A winding spool in a robotic hand is turned by a 22 mm gearhead that can't bear side load, so this part must hold gearhead and spool in line and take the tendon's pull of 113 N, which acts toward the palm. With z from the gearhead's face along the shaft, the gearhead has a 12 × 2 mm pilot and four M2.5 threads on a 17 mm circle; the spool brings a 12 × 2.5 bearing that starts at z 2.2 and an 11 × 3 bearing that starts at z 20.6, and its two 0.6 mm strands leave toward the palm 2.6 mm to one side, about z 7.2 and 18.4; as they wind, each strays up to 1.3 mm along the shaft from there, measured where it passes the foot. The palm's seat lies 12.5 mm below the shaft, with M3 threads at x ±9, z 17.1; a sensor gear's 2.95 mm stub runs 9.5 mm above the shaft, and a sensor board is held by M2 screws at x ±5.5, 9.3 mm below it. Build 25 a year.

Everything depends on the two bearing seats being in line, so I mill a U from one aluminium block and bore both from the motor's side in one set-up. The near seat is 12 mm and the far one 10.99 mm, so the tool for the far seat passes through the near one.

The spool's middle lies halfway between the bearings, so each upright takes about 57 N. The far upright is 4 mm thick: a 3 mm seat and a 1 mm shoulder. The near one is 4.7 mm, for the pilot and the floating bearing. The pilot's seat is 12.1 mm, so the gearhead centres itself on the spool before it is tightened.

The gearhead's screw holes run through both uprights, so a straight key reaches the heads in between. The 3 mm foot has two 3.5 mm windows for the strands. The gear stub's hole is reamed from the same side as the seats.

CAD program (FreeCAD, mm):

```python
"""Motor bracket. A U with the gearhead's pilot and the spool's near bearing in one upright, and its far bearing in line in the other."""

import math

import FreeCAD as App
import Part
from FreeCAD import Vector

PIN_D = 3
SEAM = 7
MOTOR_AT = (-19, 90.6, 19.5)  # middle of the gearhead's face; drive coordinates: z along the shaft, y toward the back
PILOT_D = 12
MOTOR_PCD = 17
BRACKET_W, BRACKET_L, BRACKET_TOP, BRACKET_BEVEL, FOOT_T, FACE_T, STAND_T = 25, 24.6, 12.5, 9, 3, 4.7, 4
BRACKET_LOW = SEAM - MOTOR_AT[2]
FOOT_SCREWS = [(x, BRACKET_L - 7.5) for x in (-9, 9)]
BEARING, BEARING_SEAT, BEARING_Z, SHOULDER_D = (5, 11, 3), 10.99, BRACKET_L - STAND_T, 9.5  # open bearing 685 in an N7 seat
NEAR_BEARING = (8, 12, 2.5)  # open bearing MR128; it floats in an H7 seat
NEAR_BEARING_Z, PILOT_SEAT = FACE_T - NEAR_BEARING[2], PILOT_D + 0.1  # the gearhead centres itself on the spool before it is screwed tight
HUB_W = 4.6
DRUM_L = 5.5
HUB_Z = BEARING_Z - DRUM_L - HUB_W / 2
WINDOW = (2.6, 5.6, 3.5)  # the two strands' holes in the foot: x, z each side of the hub, diameter
GEAR_MODULE = 0.5
HOLDER_TEETH = 20
VERNIER_TEETH = 18
VERNIER = (0, GEAR_MODULE * (HOLDER_TEETH + VERNIER_TEETH) / 2)
ENCODER_SCREWS = [(-5.5, -9.3), (5.5, -9.3)]


def block(x0, x1, y0, y1, z0, z1):
    return Part.makeBox(x1 - x0, y1 - y0, z1 - z0, Vector(x0, y0, z0))


def rod(d, start, length, way=(0, 0, 1)):
    return Part.makeCylinder(d / 2, length, Vector(*start), Vector(*way))


w, top, bevel = BRACKET_W / 2, BRACKET_TOP, BRACKET_BEVEL
outline = [(-w, BRACKET_LOW), (w, BRACKET_LOW), (w, top - bevel), (w - bevel, top), (bevel - w, top), (-w, top - bevel)]
profile = Part.makePolygon([Vector(x, y, 0) for x, y in outline + outline[:1]])
bracket = Part.Face(profile).extrude(Vector(0, 0, BRACKET_L))

cuts = [
    block(-w, w, BRACKET_LOW + FOOT_T, top, FACE_T, BEARING_Z),
    rod(PILOT_SEAT, (0, 0, 0), NEAR_BEARING_Z),
    rod(NEAR_BEARING[1], (0, 0, 0), FACE_T),
    rod(BEARING_SEAT, (0, 0, BEARING_Z), BEARING[2]),
    rod(SHOULDER_D, (0, 0, 0), BRACKET_L),
]
for angle in (45, 135, 225, 315):  # through both uprights, so that a key reaches the screws
    a = math.radians(angle)
    cuts.append(rod(2.7, (MOTOR_PCD / 2 * math.cos(a), MOTOR_PCD / 2 * math.sin(a), 0), BRACKET_L))
cuts.append(rod(PIN_D, (*VERNIER, 0), BRACKET_L))  # reamed from the motor's side, with the bearing's seat
for x, y in ENCODER_SCREWS:
    cuts.append(rod(2, (x, y, BRACKET_L), STAND_T + 2, (0, 0, -1)))
for x, z in FOOT_SCREWS:
    cuts.append(rod(3.2, (x, BRACKET_LOW, z), FOOT_T, (0, 1, 0)))
for way in (-1, 1):
    cuts.append(rod(WINDOW[2], (WINDOW[0], BRACKET_LOW, HUB_Z + way * WINDOW[1]), FOOT_T, (0, 1, 0)))
for tool in cuts:
    bracket = bracket.cut(tool)
bracket = bracket.removeSplitter()

mouths = [
    e for e in bracket.Edges
    if isinstance(e.Curve, Part.Circle) and e.Curve.Radius > 5 and round(e.Curve.Center.z) in (0, round(BEARING_Z))
]
result = bracket.makeChamfer(0.3, mouths)
Part.show(result)
```
